Please design the fixed pivot for the control arm of a plate lift. It stands on the lift's carriage; heights are from the carriage's top.

The pivot's axis is 31 mm up. The arm's end is 30 mm wide and 10 mm high, and its corners reach 7.1 mm from the axis. It swings between 28 and 73 degrees above level. A 4 mm pin is fixed in the arm and turns in two flanged bushes, 5.5 mm outside and 6 mm long, with flanges 0.75 mm thick that face the arm. Allow 0.1 mm play each side.

The arm pushes down along itself with up to 103 N, at 29 degrees. Two M4 screws come up through the carriage 10 mm either side of the middle, in line with the axis, and reach 8 mm above it. A bearing plate stands 23 mm from the middle on one side. Bolt heads on a slider come within 12 mm of the axis. 200 a year.

Two supports keep the pin from tilting, so this is a fork, sawn from aluminium bar, milled and anodised. Its gap is 31.7 mm: the arm's 30, two flanges and the play. At 40 mm overall the cheeks are 4.15 mm thick, and 3 mm remain to the bearing plate. The gap's floor is 9 mm below the axis, so the arm's corners pass with 1.9 mm to spare.

Both 5.5 mm bores are drilled and reamed in line, because an offset would pinch the pin. The bushes stand about 1 mm out of the cheeks.

The push has a level part of 90 N at 31 mm, or 2,790 N mm. Over the 8 mm from the screws to the edge of the 16 mm base, that is about 175 N a screw. Those 16 mm also stay clear of the slider's bolts. The solid lower 22 mm takes the 10 mm threads.

The model, in OpenSCAD:

```openscad
// Clevis.

$fn = 96;
eps = 0.01;

T = 1.5;
FOOT_H = 8;
FLOOR_Z = FOOT_H + T;
PLATE_T = 8;
BED_Z = FLOOR_Z + PLATE_T;
X_RAIL_TOP = 16;
Z_RAIL_TOP = 13;
CARRIAGE_Z = BED_Z + X_RAIL_TOP;
STAGE_Z = CARRIAGE_Z + PLATE_T;
BAR_W = 30;
PLAY = 0.1;
BUSH_D = 5.5;
BUSH_FLANGE = [9.5, 0.75];
LINK_Y = BAR_W / 2 + PLAY + BUSH_FLANGE[1];
SLIDER_Z = STAGE_Z + Z_RAIL_TOP;
PIVOT_Z = SLIDER_Z + 18;
CLEVIS = [16, 40, 37];
CLEVIS_GAP = 15;
CLEVIS_SCREWS = [[0, -10], [0, 10]];
PITCH = 0.7;  // M4

length = CLEVIS[0];
width = CLEVIS[1];
height = CLEVIS[2];

// A hole that goes up from z = 0.
module drill(d, depth) {
    translate([0, 0, -eps])
        cylinder(d = d, h = depth + eps);
}

// A blind thread, its core drilled three pitches deeper.
module tap(d, depth) {
    drill(d, depth);
    drill(d - PITCH, depth + 3 * PITCH);
}

difference() {
    translate([-length / 2, -width / 2, 0])
        cube(CLEVIS);

    // Gap for the control arm
    translate([-length / 2 - eps, -LINK_Y, height - CLEVIS_GAP])
        cube([length + 2 * eps, 2 * LINK_Y, CLEVIS_GAP + eps]);

    // Pivot bore
    translate([0, 0, PIVOT_Z - STAGE_Z])
        rotate([90, 0, 0])
            cylinder(d = BUSH_D, h = width + 2 * eps, center = true);

    // Screws from below
    for (p = CLEVIS_SCREWS)
        translate(p)
            tap(4, 10);
}
```
